Seals the joint between a robot's cast base and the connector box on its back. Dimensions are from the centre of the joint, seen from the rear.
- The base's flange is 308 mm wide at its foot, 299 mm at its top and 191 mm high; the box covers all of it.
- Six M5 screws: four at 136 mm to the sides and 74 mm up and down, and two on the centre line, 74 mm up and down.
- Cables pass an opening of 236 × 108 mm, centred 11.5 mm below the datum.
- An earth stud on the base, 129 mm to the right and 10 mm down, must stay bare and be reachable from inside the box.
- Both faces are milled. IP54, with traces of grease.
- 400 a year.

Two milled faces need only a thin flat gasket. I use 1 mm NBR, which stands grease, and squeeze it to 0.8 mm. Laser cutting needs no tool, which suits 400 a year.

The outline is 308 × 190 mm, so the gasket fills the flange at its foot. The flange narrows upward, and at the top the rubber stands out about 4.5 mm on each side. The box hides this from behind, and the seal doesn't need it. Its opening follows the cable window and has a bay on the right, 24 mm deep and 30 mm high, that lays the earth stud open. Beside the bay 12 mm of rubber remains to the outer edge, nearly 10 mm of it on the flange, so the seal is unbroken.

The screw holes are 5.5 mm. The tightest place is at the lower middle screw, where nearly 6 mm is left between hole and window.

CAD program (build123d, mm):

```python
"""Duct gasket. The origin is the centre of the joint, on the base's face; seen from the rear, x runs to the left and y down."""

import math
from typing import NamedTuple
from build123d import *

DOWN = (Align.CENTER, Align.CENTER, Align.MAX)
OVER = Rot(180, 0, 0)


def sin(angle):
    return math.sin(math.radians(angle))


def cos(angle):
    return math.cos(math.radians(angle))


def polar(r, angle):
    return r * cos(angle), r * sin(angle)


def corners(x, y):
    return [(x, y), (-x, y), (-x, -y), (x, -y)]


def ahead(x, y=0, z=0):
    """A frame that looks forward; its x and y are the link's y and z."""
    return Plane((x, y, z), x_dir=(0, 1, 0), z_dir=(1, 0, 0)).location


def spots(frame, points, turn=Rot()):
    return [frame * Pos(*point) * turn for point in points]


PITCH = {3: 0.5, 4: 0.7, 5: 0.8, 6: 1, 8: 1.25, 10: 1.5, 12: 1.75}
CLEAR = {3: 3.4, 4: 4.5, 5: 5.5, 6: 6.6, 8: 9, 10: 11, 12: 13.5}
SINK = {3: 6, 4: 8, 5: 9.5, 6: 11, 8: 14, 10: 17, 12: 20}


class Screws(NamedTuple):
    """A set of screws. Each place lies on the tapped face and looks out of it; grip is what they clamp."""

    d: int
    length: float
    grip: float
    places: list
    through: float = 0  # the wall's thickness, where the thread runs right through it
    standard: str = "ISO4762"
    washer: tuple = (0, 0, 0)  # bore, outside and thickness; it counts in the grip

    @property
    def seat(self):
        return self.grip - self.washer[2]

    @property
    def sink(self):
        return max(SINK[self.d], self.washer[1] + 0.5)

    @property
    def thread(self):
        return self.through or math.ceil(self.length - self.grip + 1.5 * PITCH[self.d])

    @property
    def drilled(self):
        return self.through or self.thread + math.ceil(2.5 * PITCH[self.d])

    def within(self, frame):
        return self._replace(places=[frame.inverse() * place for place in self.places])


GASKET_T = 1
GASKET_GAP = 0.8
FOAM_T = 3
SPACER = {4: 8, 5: 10}  # outside of the rings and bosses that set a foam gasket's squeeze
BASE_PARTING = 22
REAR_X = -268
REAR_W = 308
REAR_Z = 213
REAR_WINDOW, REAR_MID = (236, 108), 106
BOX_FLOOR = 6
BOX_H, BOX_MID = REAR_Z - BASE_PARTING, (REAR_Z + BASE_PARTING) / 2
REAR = ahead(REAR_X, 0, BOX_MID) * OVER  # looks to the rear
BASE_EARTH = (-129, 10)
EARTH_NOTCH = (60, 30)
BOX_SCREWS = Screws(5, 16, BOX_FLOOR + GASKET_GAP, spots(REAR, [*corners(136, 74), (0, -74), (0, 74)]))


def bore(places, d, depth, lead=0):
    """A round hole from each place down; lead chamfers its mouth."""
    with Locations(*places):
        Cylinder(d / 2, depth, align=DOWN, mode=Mode.SUBTRACT)
        if lead:
            Cone(d / 2, d / 2 + lead, lead, align=DOWN, mode=Mode.SUBTRACT)


def lifted(places, height):
    return [place * Pos(0, 0, height) for place in places]


def pierce(screws, spaced=False):
    """A gasket's holes, for the screws' shanks or for their spacers."""
    bore(lifted(screws.places, FOAM_T + 1), SPACER[screws.d] if spaced else CLEAR[screws.d], FOAM_T + 2)


def band(circles, inset=0):
    """The outline stretched round circles (x, y, r), which are listed anticlockwise."""
    rounds = [(Vector(x, y), r - inset) for x, y, r in circles]
    pairs = list(zip(rounds, rounds[1:] + rounds[:1]))
    ways = [math.degrees(math.atan2((b - a).Y, (b - a).X) - math.acos((p - q) / (b - a).length)) for (a, p), (b, q) in pairs]
    edges = []
    for k, ((a, p), (b, q)) in enumerate(pairs):
        start, end = ways[k - 1], ways[k - 1] + (ways[k] - ways[k - 1]) % 360
        edges.append(Edge.make_three_point_arc(*(a + Vector(polar(p, angle)) for angle in (start, (start + end) / 2, end))))
        edges.append(Edge.make_line(a + Vector(polar(p, end)), b + Vector(polar(q, end))))
    return Face(Wire(edges))


def slab(width, height, r, x=0, y=0):
    return band([(x + u, y + v, r) for u, v in corners(width / 2 - r, height / 2 - r)])


def earth_notch():
    return slab(*EARTH_NOTCH, 8, BASE_EARTH[0] + EARTH_NOTCH[0] / 2 - 13, BASE_EARTH[1])


outline = slab(REAR_W, BOX_H - 1, 1)
opening = slab(*REAR_WINDOW, 12, 0, BOX_MID - REAR_MID) + earth_notch()
screws = BOX_SCREWS.within(REAR)

with BuildPart() as gasket:
    extrude(outline, GASKET_T, dir=(0, 0, 1))
    extrude(opening, GASKET_T, dir=(0, 0, 1), mode=Mode.SUBTRACT)
    pierce(screws)

result = gasket.part
```
